- Gear that drives the speed regulator of a clockwork toy from its crankshaft.
- Datum: x along the crankshaft.
- Shaft: 3.03 mm in diameter from a 3.8 mm collar that ends at x = 2.2. The gear is fitted from the +x end and must not slip.
- It drives a steel pinion: module 0.3, 11 teeth, 20°, profile shift +0.3, teeth from x = 3 to 5.4, centre distance 9.3 mm.
- A motor plate begins at x = 7.
- A 2.5 mm shaft passes 9.6 mm from the axis.
- Torque: 6.7 N mm at most. Speed: 30 to 80 rpm.
- Indoors, little oil on the teeth. 50 a year.

Centre distance and pinion settle the tooth count: 2 x 9.3/0.3 − 11 = 51. The pinion's shift of +0.3 is matched by −0.3 here, so the centre distance stays standard. The tip radius is then 7.86 mm, which passes the neighbouring shaft's surface with 0.49 mm to spare.

Brass C360 turns and hobs cleanly and runs well against a steel pinion with little oil. The tooth force is small, 6.7/7.65 = 0.9 N, so a face of 1.2 mm is enough. It lies at x = 3.6 to 4.8, within the pinion's length.

A rim that thin would sit poorly on its shaft. A hub of 5.4 mm diameter adds 1.4 mm, so the 3 mm bore grips over 2.6 mm with 0.03 mm of interference. The hub rests on the collar and so sets the teeth's place along the shaft.

The model, in CadQuery:

```python
"""Third wheel. Its z runs along the crankshaft's +x, and z = 0 is the teeth's face at x = 4.8; the hub points down, to the collar."""

import math
import cadquery as cq

THIRD = (0.3, 51, 11, 0.3)
BACKLASH = 0.03
SHAFT_D = 3
HUB_D = 5.4
WHEEL_T = 1.2
HUB_L = 1.4


def polar(r, angle, centre=(0, 0)):
    return centre[0] + r * math.cos(math.radians(angle)), centre[1] + r * math.sin(math.radians(angle))


def gear(module, teeth, shift):
    """Involute teeth, 20 degrees, with a tooth on +X."""
    pitch, alpha = module * teeth / 2, math.radians(20)
    base, tip, root = pitch * math.cos(alpha), pitch + module * (1 + shift), pitch - module * (1.25 - shift)
    involute = lambda r: math.tan(a := math.acos(min(base / r, 1))) - a
    thick = module * (math.pi / 2 + 2 * shift * math.tan(alpha)) - BACKLASH
    half = lambda r: math.degrees(thick / (2 * pitch) + involute(pitch) - involute(r))
    radii = [base + (tip - base) * k / 4 for k in range(5)]
    outline = cq.Workplane("XY").moveTo(*polar(root, -half(root)))
    for at in [360 * k / teeth for k in range(teeth)]:
        outline = (
            outline
            .lineTo(*polar(base, at - half(base)))
            .spline([polar(r, at - half(r)) for r in radii[1:]], includeCurrent=True)
            .threePointArc(polar(tip, at), polar(tip, at + half(tip)))
            .spline([polar(r, at + half(r)) for r in radii[-2::-1]], includeCurrent=True)
            .lineTo(*polar(root, at + half(root)))
            .threePointArc(polar(root, at + 180 / teeth), polar(root, at + 360 / teeth - half(root)))
        )
    return outline.close()


def wheel_of(stage):
    return stage[0], stage[1], -stage[3]


stage = THIRD
width = WHEEL_T
hub = HUB_L
bore = SHAFT_D

result = (
    gear(*wheel_of(stage))
    .extrude(-width)
    .union(cq.Workplane("XY").circle(HUB_D / 2).extrude(-(width + hub)))
    .faces(">Z")
    .workplane(origin=(0, 0, 0))
    .hole(bore)
)
```
